- First of three tube layers that cool hot refrigerant under a refrigerator's floor. A fan draws room air through them from front to back.
- Datum: x from the cabinet's middle, y back from its front, z from the floor.
- Inlet: the compressor's discharge stub opens at x = 93, y = 520, z = 120 and faces left. Its 4.9 mm bore takes 10 mm of tube.
- Outlet: a butt joint with the next layer at x = 198, y = 54, z = 66, pointing backwards. That layer lies 22 mm below this one.
- The tunnel is free from z = 32 to 100, x = ±228 and y = 0 to 420. Behind it the machine bay is open up to z = 250.
- Straight steel wires are welded across both faces of the layer. Rubber blocks grip its return bends.
- Gas at up to about 18 bar; dusty, damp air.
- 100,000 a year.

The wires must weld to this tube, so it is low-carbon steel, DC01, 4.8 × 0.7 mm. It is painted after welding, with the ends masked for joining. At 18 bar the wall carries only about 1.8 × 3.4 / 1.4 = 4 MPa.

- **Mat:** ten passes across the tunnel, 33 mm apart, from y = 372 forward to 75, all at z = 88. They turn at x = ±198, clear of the tunnel's sides. The flat layer lets wires be welded on from above and below.
- **Bends:** every bend has an 11 mm radius. That is half the distance to the next layer, so the tube drops there in one half circle.
- **Outlet:** the drop stands 42 mm in front of the last pass and ends in 10 mm of straight tube, so the butt weld stays clear of bends and wires.
- **Inlet:** from the compressor the tube runs left, forward and down in the open bay, and enters the tunnel at x = 198. In all it takes about 4.6 m.

The model, in CadQuery:

```python
"""Top condenser tube."""

import math
import cadquery as cq

BAY_Y = 420
SOCKET = 10
COND_X = 198
COND_Y = 75
COND_ZS = (88, 66, 44)
COND_D = 4.8
COND_PITCH = 33
COND_PASSES = 10
FOLD = 42
COMPRESSOR = (206, 520)
POT = (88, 64)
DISCHARGE_Z = 120


def path(points, r):
    """Straights through the points, with an arc of the given radius at each corner."""
    points, edges = [cq.Vector(*p) for p in points], []
    start = points[0]
    for before, p, after in zip(points, points[1:], points[2:]):
        a, b = (before - p).normalized(), (after - p).normalized()
        reach = r / math.tan(math.acos(a.dot(b)) / 2)
        bend = p + a * reach
        if (bend - start).Length > 1e-6:
            edges.append(cq.Edge.makeLine(start, bend))
        start = p + b * reach
        edges.append(cq.Edge.makeTangentArc(bend, a * -1, start))
    edges.append(cq.Edge.makeLine(start, points[-1]))
    return cq.Wire.assembleEdges(edges)


def pipe(points, r, d, wall):
    heading = cq.Vector(*points[1]) - cq.Vector(*points[0])
    return (
        cq.Workplane(cq.Plane(origin=points[0], normal=heading))
        .circle(d / 2)
        .circle(d / 2 - wall)
        .sweep(path(points, r), transition="transformed")
    )


def serpentine(x, passes):
    """The corners between passes (y, z), the first pair at x."""
    return [((-1) ** k * x, *p) for k in range(len(passes) - 1) for p in passes[k : k + 2]]


COND_YS, COND_R = [COND_Y + COND_PITCH * k for k in range(COND_PASSES)], (COND_ZS[0] - COND_ZS[1]) / 2
COND_LAYER = serpentine(-COND_X, [(y, COND_ZS[0]) for y in reversed(COND_YS)])
COND_FOLD = [
    (COND_X, COND_YS[0] - reach, z)
    for reach, z in ((0, COND_ZS[0]), (FOLD, COND_ZS[0]), (FOLD, COND_ZS[1]), (COND_R + 10, COND_ZS[1]))
]  # from mat to mat; the fourth point is the joint
DISCHARGE_X, DROP_X, RISE_Y = COMPRESSOR[0] - POT[0] - 25, 40, BAY_Y + 20
COND_IN = [
    (DISCHARGE_X + SOCKET, COMPRESSOR[1], DISCHARGE_Z),
    (DROP_X, COMPRESSOR[1], DISCHARGE_Z),
    (DROP_X, RISE_Y, DISCHARGE_Z),
    (DROP_X, RISE_Y, COND_ZS[0]),
    (COND_X, RISE_Y, COND_ZS[0]),
    (COND_X, COND_YS[-1], COND_ZS[0]),
]

result = pipe([*COND_IN, *COND_LAYER, *COND_FOLD], COND_R, COND_D, 0.7)
```
